A domed cover closes the elbow of a painting robot, and the flat joint must hold 5 kPa of air inside and keep powder out. In the plane of the joint, with lengths in mm, the opening has corners (x, y, radius) at (252, -120, 110), (252, 86, 84), (-70, 136, 400), (-226, 92, 36), (-226, -92, 36) and (-30, -118, 400). M6 screws pass at (264, 0), (188, 108), (95, 126), (2, 137), (-95, 135), (-180, 116), (-240, 0), (-195, -107), (-95, -122), (2, -130), (95, -132) and (188, -119). The cover is set to sit 1.2 mm off the housing. It comes off for service, and 600 seals are needed a year.

A flat rubber sheet suits a joint that is opened for service, since it needs no groove and no curing. With a gap of 1.2 mm I take 1.5 mm NBR, which is squeezed by a fifth.

The window follows the opening exactly. From there the seal is a band 9 mm wide. The screw at (95, 126) stands farthest out, 15.4 mm from the edge of the opening, so a plain band round every hole would have to be about 23 mm wide everywhere. Instead each screw gets an ear of 16 mm diameter with a 6.6 mm hole, which leaves 4.7 mm of rubber round it. The narrow band also needs less screw force for the same squeeze.

The ears locate the gasket on the screws while the cover goes on. The whole outline, window and holes are cut in one stroke with a steel-rule die, which is cheap enough for one large shape at this volume.

The model, in FreeCAD:

```python
"""Elbow gasket."""

import math
import FreeCAD as App
import Part
from FreeCAD import Vector

CLEARANCE = {3: 3.4, 4: 4.5, 5: 5.5, 6: 6.6, 8: 9, 10: 11, 12: 13.5, 16: 17.5}  # ISO 273 medium
GASKET_SHEET = 1.5


def outline(*corners):
    """A polygon of corners (x, y) or (x, y, radius)."""
    ends = []
    for before, corner, after in zip((corners[-1], *corners), corners, (*corners[1:], corners[0])):
        here, radius = Vector(*corner[:2]), corner[2] if len(corner) > 2 else 0
        a = (Vector(*before[:2]) - here).normalize()
        b = (Vector(*after[:2]) - here).normalize()
        half = a.getAngle(b) / 2
        leg = radius / math.tan(half)
        middle = here + (a + b).normalize() * (radius / math.sin(half) - radius)
        ends.append((here + a * leg, middle, here + b * leg))
    edges = []
    for (start, middle, end), following in zip(ends, (*ends[1:], ends[0])):
        if (end - start).Length > 1e-6:
            edges.append(Part.Arc(start, middle, end).toShape())
        if (following[0] - end).Length > 1e-6:
            edges.append(Part.LineSegment(end, following[0]).toShape())
    return Part.Face(Part.Wire(edges))


ELBOW_OPENING = [(252, -120, 110), (252, 86, 84), (-70, 136, 400), (-226, 92, 36), (-226, -92, 36), (-30, -118, 400)]
ELBOW_COVER_SCREWS = [(264, 0), (188, 108), (95, 126), (2, 137), (-95, 135), (-180, 116), (-240, 0), (-195, -107), (-95, -122), (2, -130), (95, -132), (188, -119)]


def seam_gasket(opening, screws):
    """A band along the rim of a housing, with an ear round each screw."""
    up = Vector(0, 0, GASKET_SHEET)
    window = outline(*opening)
    band = window.makeOffset2D(9).extrude(up)
    ears = [Part.makeCylinder(8, GASKET_SHEET, Vector(x, y, 0)) for x, y in screws]
    holes = [Part.makeCylinder(CLEARANCE[6] / 2, GASKET_SHEET, Vector(x, y, 0)) for x, y in screws]
    return band.multiFuse(ears).removeSplitter().cut([window.extrude(up), *holes]).removeSplitter()


result = seam_gasket(ELBOW_OPENING, ELBOW_COVER_SCREWS)
Part.show(result)
```
